Folding propeller blade for a camera drone, turning anticlockwise seen from above. Two of them make a rotor.

Requirements, with the datum at the blade's pivot, 7.8 mm from the rotor axis:
- two blades together lift 1.4 N at 5,700 rpm for most of the flight, and 3.3 N at 8,700 rpm with no more than 0.045 N m;
- the next rotor of the same size has its axis 211 mm away;
- the pivot is a fixed shoulder 2.78 mm across; the hub's slot around it is 2.74 mm high and reaches 3.85 mm inward of the pivot;
- the blade swings by 90° both ways and must not bind;
- hub and screw accept a pull of 100 N from each blade;
- the drone's arm passes 9 mm under the pivot's level at 38 mm from the rotor axis, and 7 mm under it at 75 mm;
- the drone's top cover lies 4.1 mm under the pivot's level at 92 mm from the rotor axis;
- the motor's bell, which carries the hub, has its top 3.6 mm under the pivot's level, out to 9.8 mm from the rotor axis; one of its spokes runs square to the hub on each side;
- owners break blades, so they must be cheap to replace. 200,000 a year.

Slow, large blades need the least power, so the tip goes out to 92 mm; that leaves 27 mm to the next rotor. PA6-GF30 is stiff enough to be moulded thin.

The chord is widest, 24.5 mm in plan, at 38 mm radius. The angle falls from 24° inboard to 10° at the tip, which keeps the pitch near 100 mm a turn over the outer half. Outside 22 mm radius, the thickness falls from 1.5 to 1.1 mm and the trailing edge from 0.8 to 0.5 mm, to keep the mass down.

The blade weighs about 2.5 g with its centre 44 mm from the rotor axis: 0.0025 x 0.044 x 911² = 91 N. The eye, 7.2 mm across and 2.6 mm thick with a 2.94 mm hole, has 11 mm² beside the hole and carries this at 8 MPa.

The blade rises 0.6° toward its tip, so that it still clears the arm and the cover when it hangs in its play. A flat at the back of the eye keeps the gate's mark off the hub.

The motor's bell sets the angle of the section at 17.5 mm. When the blade is swung back by 90°, the trailing edge of that section lies over a spoke, 9.8 mm from the rotor axis; the spoke stands 3.6 mm under the pivot's level. At 21° the edge would reach 8.8 x tan 21° + 0.4 - 0.05 = 3.7 mm under that level, or 3.9 mm when the blade hangs in its play, and would rub. The section therefore has 18°: its edge reaches 8.8 x tan 18° + 0.4 - 0.05 = 3.2 mm, or 3.4 mm when the blade hangs, which leaves 0.2 mm.

The part in FreeCAD (millimetres):

```python
"""Anticlockwise blade."""

import math
import FreeCAD as App
import Part
from FreeCAD import Vector

GATE_POCKET = 0.6  # sinks the vestige of a gate
PIVOT_R = 7.8
EYE_R = 3.6
EYE_T = 2.6
BLADE_PLAY = 0.07
PIVOT_D = 2.8
CAMBER = 0.035
AEROFOIL = [(0.04, 0.7), (0.15, 0.93), (0.3, 1), (0.6, 0.86), (0.85, 0.68), (0.94, 0.52), (1.0, 0)]  # behind the round nose: share of the chord, share of the thickness over the trailing edge's
CONING = 0.6  # the tips rise instead of drooping, so that a blade which hangs in its play clears arm and cover
BLADE = [  # radius, leading edge, trailing edge, pitch angle, thickness, and trailing edge: the thinnest that filled nylon fills. The angle at 17.5 lets the blade swing back over the bell's spoke
    (12.4, 3.3, -3.3, 0, 2.4, 1.7), (14.5, 3.8, -5.8, 14, 2.0, 1.1), (17.5, 4.7, -8.8, 18, 1.7, 0.8), (22, 6.0, -11.8, 24, 1.5, 0.8), (29, 7.5, -14.6, 24, 1.4, 0.8),
    (38, 8.3, -16.2, 21, 1.3, 0.8), (49, 8.1, -14.9, 17.5, 1.2, 0.8), (61, 7.4, -12.3, 15, 1.1, 0.7), (73, 6.3, -9.6, 13, 1.1, 0.5),
    (82, 5.2, -7.3, 11, 1.1, 0.5), (87.5, 4.3, -6.0, 10, 1.1, 0.5), (90.5, 3.2, -4.9, 10, 1.1, 0.5), (92, 1.2, -2.9, 10, 1.1, 0.6)]


def tan(degrees):
    return math.tan(math.radians(degrees))


def blade_lines(hand):
    """For each section: trailing edge, middle and leading edge of its mean line, and its two thicknesses. The pivot is the origin."""
    lines = []
    for radius, lead, trail, pitch, thickness, edge in BLADE:
        x = radius - PIVOT_R
        camber = CAMBER * (lead - trail) * min(pitch / 10, 1)
        chord = ((trail, 0), ((lead + trail) / 2, camber + 0.01), (lead, 0))
        lines.append(([Vector(x, hand * y, y * tan(pitch) + lift + (radius - BLADE[0][0]) * tan(CONING)) for y, lift in chord], thickness, edge))
    return lines


def spline(points, parameters):
    curve = Part.BSplineCurve()
    curve.interpolate(Points=points, Parameters=parameters)
    return curve.toShape()


def aerofoil(trail, middle, lead, thickness, edge):
    """A section about its mean line: a round nose, and two faces that run out to the trailing edge."""
    mean = Part.Arc(lead, middle, trail)
    start, end = mean.FirstParameter, mean.LastParameter
    faces = [[mean.value(start + share * (end - start)) + Vector(0, 0, side * (edge + (thickness - edge) * full) / 2) for share, full in AEROFOIL] for side in (1, -1)]
    shares = [share for share, _ in AEROFOIL]
    upper, lower = [spline(points, shares) for points in faces]
    return Part.Wire([upper, Part.LineSegment(faces[0][-1], faces[1][-1]).toShape(), lower, Part.Arc(faces[1][0], lead, faces[0][0]).toShape()])


hand = 1

sections = [aerofoil(*line, thickness, edge) for line, thickness, edge in blade_lines(hand)]

eye = Part.makeCylinder(EYE_R, EYE_T, Vector(0, 0, -EYE_T / 2))
root_width = 2 * EYE_R - 0.3
eye = eye.fuse(Part.makeBox(BLADE[0][0] - PIVOT_R, root_width, EYE_T, Vector(0, -root_width / 2, -EYE_T / 2)))
eye = eye.cut(Part.makeCylinder(PIVOT_D / 2 + BLADE_PLAY, EYE_T + 2, Vector(0, 0, -EYE_T / 2 - 1)))
# a flat keeps the gate's vestige off the hub
eye = eye.cut(Part.makeBox(EYE_R, 2 * EYE_R, EYE_T + 2, Vector(GATE_POCKET - 2 * EYE_R, -EYE_R, -EYE_T / 2 - 1)))
eye = eye.removeSplitter()

blade = Part.makeLoft(sections, True, False, False, 8)

result = eye.fuse(blade)
Part.show(result)
```
